A battery box stands on a vehicle's steel deck. Its hood comes off forwards for battery changes; the back wall stays in place and carries the two end walls.

- The box is 634 mm long, and its top is 450 mm above the deck. The hood is 1.5 mm sheet and lies over the back wall's upper edge, screwed from above.
- End walls of 1.5 mm sheet are welded to the front of this part.
- Behind the wall there is 40 mm of room at deck level, before a mast's foot.
- Lengths from the wall's left end, seen from the batteries: frame members lie under the deck from 339 to 389 and from 492 to 592 mm, and nuts must miss them.
- The batteries are strapped to the deck and do not load the box.
- Coated, 24 a year.

Only the hood and stray knocks load this wall, so 1.5 mm DC01 will do if its edges are stiffened. Both edges need a flange anyway, one for the deck and one for the hood.

I fold it as a channel that opens to the rear. The foot reaches 32 mm behind the wall, inside the 40 available. The upper flange reaches 26 mm and lies 1.5 mm below the box's top, so the hood's sheet finishes at 450. With both flanges turned away from the batteries, the inside stays smooth and the screws are reached from outside.

The foot has two 6.6 mm holes, 54 and 444 mm from the left end. The second falls between the frame members, with 48 mm or more to each, so its nut can be held. Two more holes at 104 and 304 mm in the upper flange take the hood's screws.

The model, in build123d:

```python
"""Box back, drawn where it stands on the vehicle: the wall's left end is at x = 1046, its rear face at y = -570 and the deck's top at z = 364. Y points away from the batteries, Z up."""

from build123d import *

CLEAR = {3: 3.4, 4: 4.5, 5: 5.5, 6: 6.6, 8: 9, 10: 11, 12: 13.5, 16: 17.5}
X, Y, Z = Vector(1, 0, 0), Vector(0, 1, 0), Vector(0, 0, 1)
DECK_Z = 364
SHEET = 1.5
BOX_X, BOX_Y, BOX_H, BOX_FOOT = (1046, 1680), (-810, -570), 450, 32
BOX_BOLT_Y = (BOX_Y[0] - 20, BOX_Y[1] + 20)
BOX_BOLTS = [(1100, BOX_BOLT_Y[0]), (1608, BOX_BOLT_Y[0]), (1100, BOX_BOLT_Y[1]), (1490, BOX_BOLT_Y[1])]
HOOD_LAP, HOOD_BOLTS = 26, [(x, BOX_Y[1] + 15) for x in (1150, 1350)]


def facing(point, way):
    """A place whose Z points the given way."""
    way = Vector(way).normalized()
    return Location(Plane(point, x_dir=Y.cross(way) if abs(way.Y) < 0.9 else X - way * way.X, z_dir=way))


def rod(d, start, way, length):
    """A cylinder from start along way."""
    return Solid.make_cylinder(d / 2, length, Plane(facing(start, way)))


def outline(corners):
    """A sketch through corners (x, y) or (x, y, radius)."""
    with BuildSketch(mode=Mode.PRIVATE) as sketch:
        with BuildLine():
            Polyline([c[:2] for c in corners], close=True)
        make_face()
        for x, y, radius in (c for c in corners if len(c) > 2):
            fillet(sketch.vertices().sort_by_distance((x, y, 0))[0], radius)
    face = sketch.sketch.face()
    return face if face.normal_at().Z > 0 else -face


def folded(line, t, width, cuts=(), plane=Plane.XZ):
    """Sheet of thickness t, bent at an inside radius of t. line: the corners of its middle, drawn on plane; width: from, to along the plane's normal."""
    points = [Vector(p) for p in line]
    ways = [(b - a).normalized() for a, b in zip(points, points[1:])]
    left, right = [], []
    for p, before, after in zip(points, [ways[0], *ways], [*ways, ways[-1]]):
        off, turn = Z.cross(before + after) * (t / 2 / (1 + before.dot(after))), before.cross(after).Z
        for edge, side in ((left, 1), (right, -1)):
            q = p + off * side
            edge.append((q.X, q.Y, t if turn * side > 0 else 2 * t) if abs(turn) > 1e-6 else (q.X, q.Y))
    with BuildPart() as part:
        with BuildSketch(plane.offset(width[0])):
            add(outline(left + right[::-1]))
        extrude(amount=width[1] - width[0])
        if cuts:
            add(list(cuts), mode=Mode.SUBTRACT)
    return part.part


def box_holes(points, z=DECK_Z):
    return [rod(CLEAR[6], (x, y, z), Z, 3 * SHEET) for x, y in points]


BOX_TOP = DECK_Z + BOX_H

t = SHEET / 2
line = [(BOX_Y[1] + BOX_FOOT, DECK_Z + t), (BOX_Y[1] - t, DECK_Z + t), (BOX_Y[1] - t, BOX_TOP - 3 * t), (BOX_Y[1] + HOOD_LAP, BOX_TOP - 3 * t)]

result = folded(line, SHEET, BOX_X, box_holes(BOX_BOLTS[2:]) + box_holes(HOOD_BOLTS, BOX_TOP - 2 * SHEET), Plane.YZ)
```
